- Fixed axle for a track roller that turns on two bearings, 17 x 35 x 10 mm.
- Datum: the roller's middle, with the chassis on the minus side. The bearings' outer faces lie at -52 and +52 mm, with a distance tube between their inner rings, and a loose spacer fills +52 to +58.
- A chassis plate, 10 mm thick, has its near face at -58. A light plate, 4 mm thick, has its near face at +58. Both have 13 mm holes.
- Worst load: 3430 N at the roller's middle, when one side of the carrier stands on a single stone. The light plate hangs on the axles and gives no sure support.
- The bearings must be clamped without side load on their balls.
- Wet and muddy; 1800 a year.

I treat the axle as a cantilever from the chassis plate: 3430 × 0.058 = 199 N·m. An M12 thread alone could not carry that in bending, so a 34 mm collar bears on the plate. A nut at 100 N·m pulls with about 46 kN, and the collar then stays shut up to about 220 N·m. The light plate's help is extra.

At the inner bearing the 17 mm journal sees 3430 × 52 / 482 = 370 MPa in bending. The outer nut, at 40 N·m, pulls with about 18.5 kN and adds 18500 / 227 = 82 MPa, which makes about 450 MPa. That calls for heat-treated 42CrMo4, turned from 35 mm bar. Between collar and journal a 22 mm step touches only the bearing's inner ring.

The journal ends at +57.5, half a millimetre short of the light plate. The outer nut therefore clamps spacer, inner rings and distance tube, not the shoulder. The M12 ends project 29 mm on the chassis side and 23.5 mm beyond the journal on the other. Zinc plating protects the axle.

The part in CadQuery (millimetres):

```python
"""Roller axle."""

import math
import cadquery as cq

LEAD_IN = 0.5
CENTRE_DEPTH = 3.5
BEARINGS = {6002: (15, 32, 9, 20.4), 6003: (17, 35, 10, 22.8), 6202: (15, 35, 11, 21.4), 6204: (20, 47, 14, 28.6), 6205: (25, 52, 15, 33.6)}  # bore, outside, width, inner ring
PLATE_GAP = 116
HUB_L = 104
ROLLER_THREADS = (29, 23.5)
AXLE_COLLAR = 34
AXLE_STEP = 22
AXLE_SHOULDER = PLATE_GAP / 2 - 0.5  # short of the plate, so that the nut clamps the bearings


def shaft_outline(start, steps, lead=LEAD_IN):
    """(radius, z) along a stepped shaft; steps are (diameter, end), and every outer corner has a lead-in."""
    points, sizes = [], [0, *[d for d, _ in steps], 0]
    for before, (d, end), after in zip(sizes, steps, sizes[2:]):
        first, last = (2 * lead if not other else 0 if d - other < 0.2 else (d - other) / 2 if d - other < 1.2 else lead for other in (before, after))
        points += [(d / 2 - first, start), (d / 2, start + first), (d / 2, end - last), (d / 2 - last, end)]
        start = end
    return list(dict.fromkeys(points))


def solid_outline(outline):
    return [(0, outline[0][1]), *outline, (0, outline[-1][1])]


def revolved(outline):
    """A piece turned about z from an outline of (radius, z)."""
    return cq.Workplane("XZ").polyline(outline).close().revolve(360, (0, 0, 0), (0, 1, 0))


def centre_hole(end):
    return revolved([(0, end), (CENTRE_DEPTH * math.tan(math.radians(30)), end), (0, end - CENTRE_DEPTH)])


ROLLER_AXLE = shaft_outline(-PLATE_GAP / 2 - ROLLER_THREADS[0], [
    (12, -PLATE_GAP / 2), (AXLE_COLLAR, -HUB_L / 2 - 1.5), (AXLE_STEP, -HUB_L / 2), (BEARINGS[6003][0] - 0.01, AXLE_SHOULDER), (12, AXLE_SHOULDER + ROLLER_THREADS[1])])
outline = ROLLER_AXLE

result = revolved(solid_outline(outline)).cut(centre_hole(outline[-1][1]))
```
